Two camera lenses on a mower's nose look out through one clear window. It covers the sloping front of a plastic pod, a face with round ends, about 123 mm long and 37 mm high. From the middle of that face, the lens openings lie 34 mm to each side and are 20 mm wide. The lens barrels end 2 mm behind the face, and the window should lie flush with it. Twigs scrape it, owners wipe it, the sun shines on it and a hose jet pushes with about 1.5 N. Yearly need: 20,000.

Glass would be clearer and harder, but it can splinter when the mower runs into something. I take hard-coated polycarbonate, where the coating resists wiping and the sheet survives a knock. It must be an outdoor grade with UV protection, because plain polycarbonate yellows in the sun.

The window is flat, so it can be cut from sheet with a steel-rule die, and both faces keep the sheet's optical surface. It is 120.2 × 33.2 mm with round ends, which leaves a rim of more than 1 mm of pod around it to protect the edge.

At 1 mm thick it lies flush in a recess of the same depth and stays 1 mm clear of the lens barrels. That is stiff enough, because the pod supports it everywhere except over the two 20 mm openings. The rest of its back is free for adhesive, which also makes the seal.

CAD program (build123d, mm):

```python
"""Camera window. The origin is the middle of its back, 1 mm behind the pod's face, and z points outward."""

import math
from build123d import *

POD = (124, 36)


def inset(points, by):
    """An anticlockwise outline moved inward, with its corner radii."""
    moved = []
    for a, p, b in zip([points[-1], *points], points, [*points[1:], points[0]]):
        u, v = Vector(p[0] - a[0], p[1] - a[1]).normalized(), Vector(b[0] - p[0], b[1] - p[1]).normalized()
        way = Vector(-u.Y - v.Y, u.X + v.X) / (1 + u.dot(v))
        radius = max(p[2] - math.copysign(1, u.cross(v).Z) * by, 0.3) if len(p) > 2 and p[2] else 0
        moved.append((p[0] + way.X * by, p[1] + way.Y * by, radius))
    return moved


def outline(points, z=0, by=0):
    """Lines and corner arcs round the points, at a height."""
    points, corners, edges = inset(points, by), [], []
    for a, p, b in zip([points[-1], *points], points, [*points[1:], points[0]]):
        at = Vector(p[0], p[1], z)
        u, v = (Vector(a[0], a[1], z) - at).normalized(), (Vector(b[0], b[1], z) - at).normalized()
        half = math.radians(u.get_angle(v)) / 2
        reach = p[2] / math.tan(half)
        corners.append((at + u * reach, p[2] and at + (u + v).normalized() * (p[2] / math.sin(half) - p[2]), at + v * reach))
    for (start, middle, end), following in zip(corners, [*corners[1:], corners[0]]):
        if isinstance(middle, Vector):
            edges.append(Edge.make_three_point_arc(start, middle, end))
        edges.append(Edge.make_line(end, following[0]))
    return Wire(edges)


def oblong(x0, x1, y0, y1, radius=0):
    return [(x1, y0, radius), (x1, y1, radius), (x0, y1, radius), (x0, y0, radius)]


def window_outline():
    return oblong(1.9 - POD[0] / 2, POD[0] / 2 - 1.9, 1.4 - POD[1] / 2, POD[1] / 2 - 1.4, POD[1] / 2 - 2)


with BuildPart() as window:
    extrude(Face(outline(window_outline())), 1, dir=(0, 0, 1))

result = window.part
```
